Design the shell that closes a guitar pickup from above. It screens the coil from hum, so it needs a lasting electrical joint to the baseplate, and it must not draw the magnets' field away from the strings.

Heights are from the baseplate's top face. The brass baseplate is 26.8 x 66.8 mm, 2 mm thick, with 3.9 mm corners. The shell rests on the bobbin, whose top is at 14.5 mm; the bobbin's widest flange is 25 x 65 mm, and the upper one, which carries the shell, is 17 x 65 mm with round ends. Six pole screws with 4.5 mm heads stand through the top on the long centre line, at 10 mm pitch, and are turned from above.

The pickup slides 2 mm up and down in a window 29.5 x 69.5 mm with 5.25 mm corners. Fingers and sweat touch the top. Quantity: 3,000 a year.

Steel would screen the coil but also lead the field away, so the shell is brass. The ductile C260 grade draws well: a laser-cut 0.5 mm blank is drawn, restruck, trimmed and pierced. Corner radii of 4.5 mm and a 2 mm top edge help the metal flow in the draw. Inside, that edge leaves a 1.5 mm radius, which begins 32 mm from the middle, while the bobbin's upper flange reaches 32.5 mm. They would overlap by 0.09 mm at each end, and the shell would ride that much too high. So the restrike sharpens the top edge to 1.4 mm outside and 0.9 mm inside. The inside radius then begins 32.6 mm from the middle, 0.1 mm beyond the flange, and the shell lies flat.

Outside it measures 28 x 68 mm, which leaves 0.75 mm a side in the window. Inside, it clears the baseplate by 0.1 mm all round, a gap that solder bridges. The rim stops 0.5 mm short of the baseplate's underside, and this small step holds the solder. One tack in the middle of each long side fixes and earths the shell.

The six holes are 5 mm, so a screw head has 0.25 mm all round. The outside is chromed against sweat; the inside stays bare to take solder.

CAD program (CadQuery, mm):

```python
"""Pickup cover. It lies on the bobbin. A tack of solder in the middle of each long side holds it to the baseplate and earths it;
the closed pickup is then potted in wax."""

import cadquery as cq

POLE_PITCH = 10
ROW = (2.5, 1.5, 0.5, -0.5, -1.5, -2.5)
CAP_W = 28
CAP_L = 68
CAP_R = 4.5
CAP_T = 0.5
CAP_EDGE = 1.4  # restruck; the 0.9 left inside begins 0.1 beyond the bobbin's flange
CAP_HOLE = 5
POLES = [(0, k * POLE_PITCH) for k in ROW]
RIM_Z = -1.5
MAGNET = (6, 56, 3)
BOBBIN_H = 11.5
CAP_H = MAGNET[2] + BOBBIN_H + CAP_T

cover = (
    cq.Workplane("XY", origin=(0, 0, RIM_Z))
    .box(CAP_W, CAP_L, CAP_H - RIM_Z, centered=(True, True, False))
    .edges("|Z")
    .fillet(CAP_R)
    .faces(">Z")
    .edges()
    .fillet(CAP_EDGE)
    .faces("<Z")
    .shell(-CAP_T)
    .faces(">Z")
    .workplane(origin=(0, 0, CAP_H))
    .pushPoints(POLES)
    .hole(CAP_HOLE)
)

result = cover
```
